The front of a robot's beam carries rails and a belt, and we need a fixed cover over them: 200 a year.

Datum: the middle of the cover's front face, y along the beam, x across it, z outward.

- At each end a plate, with its outer face at y = ±398.35, offers a ledge at z = -1.21 with M4 threads at x = ±25.5, y = ±388.5. The ledge is 100 mm wide and reaches 14.5 mm in from that face; its front corners are cut back by 1.5 mm for the cover's bends.
- A carriage passes behind the cover and comes up on both sides of it. Its side walls are at x = ±63. Its web is at z = -8.5, with screw heads up to z = -5.5. What it carries passes in front at z = 3.
- Two fixed blocks prop the cover from behind if it gives. They end at z = -2 and are 12.7 mm wide, about x = -35. Their inner faces are 690 mm apart.

Someone may lean on the middle with 100 N, and the cover must not stay bent. It is in full view in a clean workshop. The end plates' distance varies by a millimetre or so.

There are only 8.5 mm between the front face and the carriage's web, so the cover has to be a shallow channel. I bend it from 1.21 mm sheet, 103 mm wide and 796.7 mm long. Its flanges are 7.5 mm deep, which leaves 1 mm to the web.

That depth makes the material matter. The props stand 0.8 mm behind the sheet and help only if its ends give. If the end screws clamp the 768 mm span between the ledges, which is to be tested, 100 N gives 100 x 768 / 8 = 9,600 N mm. The section modulus is about 39 mm³, so the stress is some 250 MPa. Mild sheet could stay bent; S355 springs back. The middle can sag about 4.4 mm; where the carriage stands behind it, the flanges come to rest on its web after 1 mm.

The four screw holes are slots with 6 mm of play along the beam, which take up the end plates' tolerance. The cover is powder-coated white.

The model, in CadQuery:

```python
"""Beam cover."""

import cadquery as cq

THIN = 1.21
PLATE_6 = 6.35
CLEAR = {3: 3.4, 4: 4.5, 5: 5.5, 6: 6.6, 8: 9}
BEAM_HALF = 392
BEAM_COVER_H, BEAM_COVER_SCREW = 103, (388.5, 25.5)
STRIP_FLANGE = 7.5


def slots(points, width, play, depth):
    """Slots that let a screw move by play, from end to end."""
    return cq.Workplane("XY").pushPoints(points).slot2D(play + width, width, 90).extrude(-depth)


def bar(width, length, bottom, top, r):
    """A bar along Y with its two upper edges rounded."""
    return (
        cq.Workplane("XY", origin=(0, 0, bottom))
        .box(width, length, top - bottom, centered=(True, True, False))
        .edges("|Y and >Z")
        .fillet(r)
    )


def make_beam_cover():
    """Origin: the middle of its face."""
    length = BEAM_HALF + PLATE_6
    y, x = BEAM_COVER_SCREW
    screws = [(-x, -y), (-x, y), (x, -y), (x, y)]
    return (
        bar(BEAM_COVER_H, 2 * length, -STRIP_FLANGE, 0, 2 * THIN)
        .cut(bar(BEAM_COVER_H - 2 * THIN, 2 * length, -STRIP_FLANGE, -THIN, THIN))
        .cut(slots(screws, CLEAR[4] + 0.5, 6, THIN))
    )


result = make_beam_cover()
```
